Behind the front vent of a fogging robot an upright wall carries the fan and helps to hold up a shelf. It stands between a floor and the shelf, 325 mm apart. Heights are from the floor, x from the centreline. M5 screws enter from below and from above at x ±60, 12 mm ahead of the wall's middle plane. In front sits a 120 mm fan with a 116 mm bore, its axis 128 mm up, on M4 screws on a 105 mm square. An air duct covers the rear, held by M4 screws at x ±78, at 70, 186 and 302 mm. Two nuts, 7.9 mm across, hang 2 mm below the shelf at x ±37, 14 mm ahead of the middle plane. A knock on the robot can pull or push the wall with 400 N. The air is damp with disinfectant. 300 a year.

Wall, foot and shelf support can be one bent channel: a 172 mm wide web with a 22 mm flange at each end, both turned to the front. I laser-cut it from 2 mm 5052 aluminium and anodise it for the damp air.

The fan hole is the full 116 mm of the fan's bore, so the sheet blocks no flow. That leaves 56 mm of web beside it. The screws pull 12 mm ahead of the web's middle, so 400 N also bends it there: 4,800 N mm make 129 MPa at worst, and the pull itself adds 3.6 MPa, against a yield of about 190 MPa.

A push could buckle so thin a web. The screws hold both flanges flat, so its ends can't tilt. Even if it were only 56 mm wide all the way up, it would then buckle at 4π² × 70,000 MPa × 37.3 mm⁴ / (325 mm)², about 980 N, against 400 N. The air duct screwed to its back stiffens it further.

In the finished robot nobody can reach round the wall to hold a nut. So the flanges have holes for pressed-in M5 nuts and the web for M4 ones. Two 9 mm holes in the upper flange clear the shelf's nuts, so it lies flat against the shelf.

The model, in build123d:

```python
"""Partition."""

from build123d import *

THIN_WALL = 2
SHEET = 2
CLINCH = {4: (5.4, 7.9, 2), 5: (6.4, 8.7, 2), 8: (10.5, 14, 5.5)}  # shank, body, height
FLOOR_Z = 266
FLOOR_T = 4
FLOOR_TOP = FLOOR_Z + FLOOR_T
TRAY_TOP = FLOOR_TOP + THIN_WALL
SHELF_Z = 597
RISER_H = SHELF_Z - TRAY_TOP
RISER_FLANGE = 21
RISER_SCREW_IN = 12
RISER_SCREWS = 120
PARTITION_Y, PARTITION_W = -181, 172
FAN_SCREWS = 105
FAN_BORE = 116
DUCT_SCREWS = (156, 116)
DUCT_SCREW_Z = 186
HOOD_Y = -55
FLANGE_SCREWS = (270, 280)
FLANGE_PITCH = 74
VENT_Z = 400


def channel(height, flange):
    return [(flange, SHEET / 2), (0, SHEET / 2), (0, height - SHEET / 2), (flange, height - SHEET / 2)]


RISER_FOLD = (channel(RISER_H, -RISER_FLANGE), SHEET, [SHEET] * 2)
DUCT_BOLTS = [(s * DUCT_SCREWS[0] / 2, DUCT_SCREW_Z + k * DUCT_SCREWS[1]) for s in (1, -1) for k in (-1, 0, 1)]


def folded(path, t, radii):
    """Section of a sheet that is bent at each corner of its middle line."""
    points = [Vector(p) for p in path]
    normals = [(b - a).normalized().rotate(Axis.Z, 90) for a, b in zip(points, points[1:])]
    shifts = [n * t / 2 for n in (normals[0], *((m + n) / (1 + m.dot(n)) for m, n in zip(normals, normals[1:])), normals[-1])]
    with BuildSketch() as section:
        Polygon(*[p - s for p, s in zip(points, shifts)], *[p + s for p, s in zip(points, shifts)][::-1], align=None)
        for k, r in enumerate(radii, 1):
            inward = shifts[k] * normals[k - 1].cross(normals[k]).Z
            fillet(section.vertices().sort_by_distance(points[k] + inward)[0], r)
            fillet(section.vertices().sort_by_distance(points[k] - inward)[0], r + t)
    return section.sketch


def riser(plane, width):
    """An upright channel between floor plate and shelf."""
    with BuildPart() as part:
        with BuildSketch(plane):
            add(folded(*RISER_FOLD))
        extrude(amount=width / 2, both=True)
        with Locations(*[plane.from_local_coords((-RISER_SCREW_IN, 0, s * RISER_SCREWS / 2)) for s in (1, -1)]):
            Hole(CLINCH[5][0] / 2)
    return part.part


with BuildPart() as part:
    add(riser(Plane.YZ, PARTITION_W))
    with BuildSketch(Plane.XZ):
        with Locations((0, VENT_Z - TRAY_TOP)):
            Circle(FAN_BORE / 2)
            with GridLocations(FAN_SCREWS, FAN_SCREWS, 2, 2):
                Circle(CLINCH[4][0] / 2)
        with Locations(*DUCT_BOLTS):
            Circle(CLINCH[4][0] / 2)
    extrude(amount=SHEET, both=True, mode=Mode.SUBTRACT)
    with Locations((0, HOOD_Y - FLANGE_SCREWS[1] / 2 - PARTITION_Y, RISER_H)), GridLocations(FLANGE_PITCH, 0, 2, 1):
        Hole(CLINCH[4][1] / 2 + 0.55, SHEET)  # room for two of the shelf's nuts

result = part.part
```
